This part joins a suction cup's soft sealing lip to a robot's connector and provides the cup's spring travel. Heights are from flat work at first touch; D is diameter, in mm.

- Connector: flange at 26.5; plug D11; rounded collar D12.5, its back at 18.5; nose at 15.5; air hole D8. Pushed in wet by hand, no clamp.
- Lip, bonded on along D/height 32.5/7.9, 31.7/7.9, 30.2/6.6 (R1), 43.5/3.2 (R0.5), 42.5/2.1.
- From there the underside rises inward at 22°, continuing the lip's 16 air channels: R0.7, 0.4 deep, first at 11.25°.
- Lip's back: eight bumps on D42.4, tops at 5.4.
- 85 N pull at 0.7 bar vacuum; 42 N sideways.
- Travel 10 mm, tilt 10° each way; springs back when vented.
- Thin sheet must stay out of the port.
- Stay within D60.
- 10 to 40 °C, silicone-free.
- 20,000 a year.

Travel, spring return and a clamp-free grip all point to one firm rubber moulding: polyurethane, Shore A 70, pressed in a steel mould with side jaws.

The 10.5 mm throat stretches about 20% over the collar, then seals on the plug; its shoulder at 18.5 holds the collar. Below it, one outer fold gives most of the travel. Its cones are about 2.0 to 1.6 mm thick above and 1.4 mm below, and a solid 45 mm rim keeps them round.

Eight roof pads at 11.2 mm stop the work and keep sheet off the port. Their gaps pass about 76 mm², more than the connector's 50 mm². The pads' 25 mm boss enters the 26.5 mm waist when folded and takes side load. Ribs 0.3 mm high vent the closed fold.

Below the waist a skirt, 1.2 to 1.7 mm thick between its channels, backs the lip against drawing inward. The waist must stretch 47% to leave the core.

The part in FreeCAD (millimetres):

```python
"""Bellows body."""

import FreeCAD as App
import Part
from FreeCAD import Vector
from math import copysign, radians, sin, sqrt, tan

HEIGHT = 26.5
STROKE = 11.2
NECK_D = 26.4
NECK_BREAK = 0.15
NECK_BLEND_R = 4
MOUTH_D = 12.4
MOUTH_DEPTH = 3
STEP_R = 0.3
THROAT_D = 10.5
THROAT_LENGTH = 5
POCKET_D = 14  # the connector's collar rests here, behind the throat
POCKET_R = 1
DRAFT = 0.5  # degrees on neck and bore
CORE_DRAFT = 1.5
CONE_SLOPE = 33
RIM_D = 45
RIM_TOP = 15
RIM_THICK = 2.5
RIM_R = 1
CREASE_D = 42.2  # where the cones run onto the rim's shoulders
UNDER_CREASE_R = 1
WAIST_D = 32.5
WAIST_R = 1.5
WAIST_BORE = 26.5  # leaves a ring that stays round under the holding force
WAIST_BORE_R = 2.3
FOLD_TIP_D = 40.5  # where the inner cones would meet
FOLD_R = 0.8
CEILING_SLOPE = 29  # flatter than the outside, so the upper cone thins toward the fold
FLOOR_SLOPE = 35  # of the lower cone's inside
BOSS_D = 25  # the folded waist closes round it and bears on it under side loads
BOSS_ROOT_R = 1
PADS = 8
PAD_HEIGHT = 4  # the gaps reach above the folded waist, and pass more air than the connector
PAD_R = 0.8
PAD_GAP = 2.5
PAD_GAP_R = 0.5
RIB_R = 0.8
RIB_HEIGHT = 0.3
RIB_END_D = 35  # well short of the fold's root
BOND_Z = 7.9
BOND_LEDGE = 0.4  # the lip ends at this step, not in a feather edge
SKIRT_D = 43.5
SKIRT_FOOT_D = 42.5  # its edge stands square to the tread
SKIRT_EDGE_R = 0.5
SKIRT_COVER = 0.9  # height of the soft layer on it
COVE_SLOPE = 60
COVE_R = 1
LIP_D = 52
LIP_EDGE = 1.9
LIP_SLOPE = 27
UNDER_SLOPE = 22
UNDER_R = 3
SEAL_HEIGHT = 1.2
SEAL_ROOT_D = 47
CHANNELS = 16
CHANNEL_R = 0.7
CHANNEL_DEPTH = 0.4  # stays open when full vacuum presses the soft lip flat
CHANNEL_END_D = 45.6  # in the lip, near its sealing band; on this part the channels run out through the skirt's edge

ORIGIN = Vector(0, 0, 0)
Z_AXIS = Vector(0, 0, 1)


def rise(run, angle):
    return run * tan(radians(angle))


def lip_back(d):
    """Radius and height of the lip's back at diameter d."""
    return d / 2, LIP_EDGE + rise((LIP_D - d) / 2, LIP_SLOPE)


def skirt_back(d):
    """Radius and height of the skirt's back at diameter d."""
    return d / 2, lip_back(d)[1] - SKIRT_COVER


def underside(d):
    """Radius and height of the tread at diameter d."""
    return d / 2, SEAL_HEIGHT + rise((SEAL_ROOT_D - d) / 2, UNDER_SLOPE)


def ceiling(d):
    """Radius and height of the upper cone's inside at diameter d."""
    return d / 2, FOLD_Z + rise((FOLD_TIP_D - d) / 2, CEILING_SLOPE)


STEP_Z = HEIGHT - MOUTH_DEPTH
SHOULDER_Z = STEP_Z - THROAT_LENGTH
NECK_FOOT_Z = RIM_TOP + rise((CREASE_D - NECK_D) / 2, CONE_SLOPE)
FOLD_Z = RIM_TOP - RIM_THICK / 2
RIM_BOTTOM = RIM_TOP - RIM_THICK
PAD_Z = STROKE
BOSS_FOOT_R = BOSS_D / 2 - rise(ceiling(BOSS_D)[1] - PAD_Z, CORE_DRAFT)
LEDGE_D = WAIST_D - 2 * BOND_LEDGE
COVE_D = LEDGE_D - 2 * (BOND_Z - skirt_back(LEDGE_D)[1]) / (rise(1, COVE_SLOPE) + rise(1, LIP_SLOPE))
BORE_FOOT_Z = underside(WAIST_BORE)[1] + UNDER_R / tan(radians(45 + UNDER_SLOPE / 2))  # where the bore runs into its lower rounding
NECK_AND_UPPER_CONE = [
    (NECK_D / 2 - NECK_BREAK, HEIGHT),
    (NECK_D / 2, HEIGHT - NECK_BREAK),
    (NECK_D / 2 + rise(HEIGHT - NECK_FOOT_Z, DRAFT), NECK_FOOT_Z, NECK_BLEND_R),
    (CREASE_D / 2, RIM_TOP),
    (RIM_D / 2, RIM_TOP, RIM_R),
]
LOWER_CONE = [
    (RIM_D / 2, RIM_BOTTOM, RIM_R),
    (CREASE_D / 2, RIM_BOTTOM, UNDER_CREASE_R),  # mirrors the upper cone
    (WAIST_D / 2, RIM_BOTTOM - rise((CREASE_D - WAIST_D) / 2, CONE_SLOPE), WAIST_R),
]
PORT = [
    (MOUTH_D / 2, HEIGHT),
    (MOUTH_D / 2 - rise(MOUTH_DEPTH, DRAFT), STEP_Z, STEP_R),
    (THROAT_D / 2, STEP_Z, STEP_R),
    (THROAT_D / 2 - rise(THROAT_LENGTH, DRAFT), SHOULDER_Z),
]
CHAMBER = [
    (POCKET_D / 2, SHOULDER_Z, POCKET_R),
    (POCKET_D / 2 + rise(SHOULDER_Z - PAD_Z, CORE_DRAFT), PAD_Z, PAD_R),
    (BOSS_FOOT_R, PAD_Z, PAD_R),
    (*ceiling(BOSS_D), BOSS_ROOT_R),
    (FOLD_TIP_D / 2, FOLD_Z, FOLD_R),
    (WAIST_BORE / 2, FOLD_Z - rise((FOLD_TIP_D - WAIST_BORE) / 2, FLOOR_SLOPE), WAIST_BORE_R),
    (WAIST_BORE / 2, BORE_FOOT_Z),
]
BOND = [
    (WAIST_D / 2, BOND_Z),
    (LEDGE_D / 2, BOND_Z),
    (*skirt_back(COVE_D), COVE_R),
    (*skirt_back(SKIRT_D), SKIRT_EDGE_R),
    underside(SKIRT_FOOT_D),
]
TREAD = [
    (*underside(WAIST_BORE), UNDER_R),
    (WAIST_BORE / 2, BORE_FOOT_Z),
]


def half_section(corners):
    """A closed outline in the XZ plane, filleted where a corner has a radius."""
    points = [Vector(corner[0], 0, corner[1]) for corner in corners]
    count = len(points)
    ends = []  # where each corner's rounding starts and ends
    arcs = []
    for i, corner in enumerate(corners):
        p = points[i]
        if len(corner) < 3:
            ends.append((p, p))
            arcs.append(None)
            continue
        radius = corner[2]
        back = (points[i - 1] - p).normalize()
        ahead = (points[(i + 1) % count] - p).normalize()
        half_angle = back.getAngle(ahead) / 2
        setback = radius / tan(half_angle)
        start, end = p + back * setback, p + ahead * setback
        middle = p + (back + ahead).normalize() * (radius / sin(half_angle) - radius)
        ends.append((start, end))
        arcs.append(Part.Arc(start, middle, end).toShape())
    edges = []
    for i in range(count):
        if arcs[i]:
            edges.append(arcs[i])
        start, end = ends[i][1], ends[(i + 1) % count][0]
        if (end - start).Length > 1e-6:
            edges.append(Part.LineSegment(start, end).toShape())
    return Part.Face(Part.Wire(edges))


def turned(corners, seam_angle):
    """A solid of revolution between the Z axis and an outline, with its seam at the given angle."""
    outline = [(0, corners[0][1])] + corners + [(0, corners[-1][1])]
    solid = half_section(outline).revolve(ORIGIN, Z_AXIS, 360)
    return solid.rotated(ORIGIN, Z_AXIS, seam_angle)


def ring(shape, count, start_angle=0):
    """Copies of a shape, evenly spaced round the Z axis."""
    return [shape.rotated(ORIGIN, Z_AXIS, start_angle + i * 360 / count) for i in range(count)]


def radial_rods(cone, inner_d, outer_d, radius, lift, count, start_angle=0):
    """A ring of round-ended rods that run down a cone, their axes lifted off it along its upward normal."""
    start, end = (Vector(r, 0, z) for r, z in (cone(inner_d), cone(outer_d)))
    along = (end - start).normalize()
    up = Vector(-along.z, 0, along.x)
    start = start + up * lift
    end = end + up * lift
    side = up * copysign(radius, lift)  # keeps the rod's seam off the surface it shapes
    tip = along * radius
    profile = Part.Wire([
        Part.Arc(start - tip, start + (side - tip) * sqrt(0.5), start + side).toShape(),
        Part.LineSegment(start + side, end + side).toShape(),
        Part.Arc(end + side, end + (side + tip) * sqrt(0.5), end + tip).toShape(),
        Part.LineSegment(end + tip, start - tip).toShape(),
    ])
    rod = Part.Face(profile).revolve(start, along, 360)
    return ring(rod, count, start_angle)


def ceiling_ribs():
    return radial_rods(ceiling, BOSS_D, RIB_END_D, RIB_R, RIB_R - RIB_HEIGHT, PADS)


def air_channels():
    """They carry the vacuum out to the sealing band when the lip lies flat."""
    return radial_rods(underside, WAIST_BORE, CHANNEL_END_D, CHANNEL_R, CHANNEL_DEPTH - CHANNEL_R, CHANNELS, 180 / CHANNELS)


def pad_gaps():
    x = THROAT_D / 2
    top = PAD_Z + PAD_HEIGHT
    bottom = PAD_Z - PAD_HEIGHT
    half_top = PAD_GAP / 2 - rise(PAD_HEIGHT, CORE_DRAFT)
    half_bottom = PAD_GAP / 2 + rise(PAD_HEIGHT, CORE_DRAFT)
    section = Part.makePolygon([
        Vector(x, -half_bottom, bottom),
        Vector(x, half_bottom, bottom),
        Vector(x, half_top, top),
        Vector(x, -half_top, top),
        Vector(x, -half_bottom, bottom),
    ])
    gap = Part.Face(section).extrude(Vector((BOSS_D - THROAT_D) / 2, 0, 0))
    top_edges = [
        e for e in gap.Edges
        if e.CenterOfMass.z > top - 0.001 and abs(e.CenterOfMass.y) > half_top / 2
    ]
    gap = gap.makeFillet(PAD_GAP_R, top_edges)
    return ring(gap, PADS, 180 / PADS)


# the outer seam lies in an air channel, the inner one in a pad gap
body = turned(NECK_AND_UPPER_CONE + LOWER_CONE + BOND + TREAD, 180 / CHANNELS)
body = body.cut(turned(PORT + CHAMBER, 180 / PADS))
body = body.multiFuse(ceiling_ribs()).removeSplitter()
body = body.cut(pad_gaps())
body = body.cut(air_channels())

result = body
Part.show(result)
```
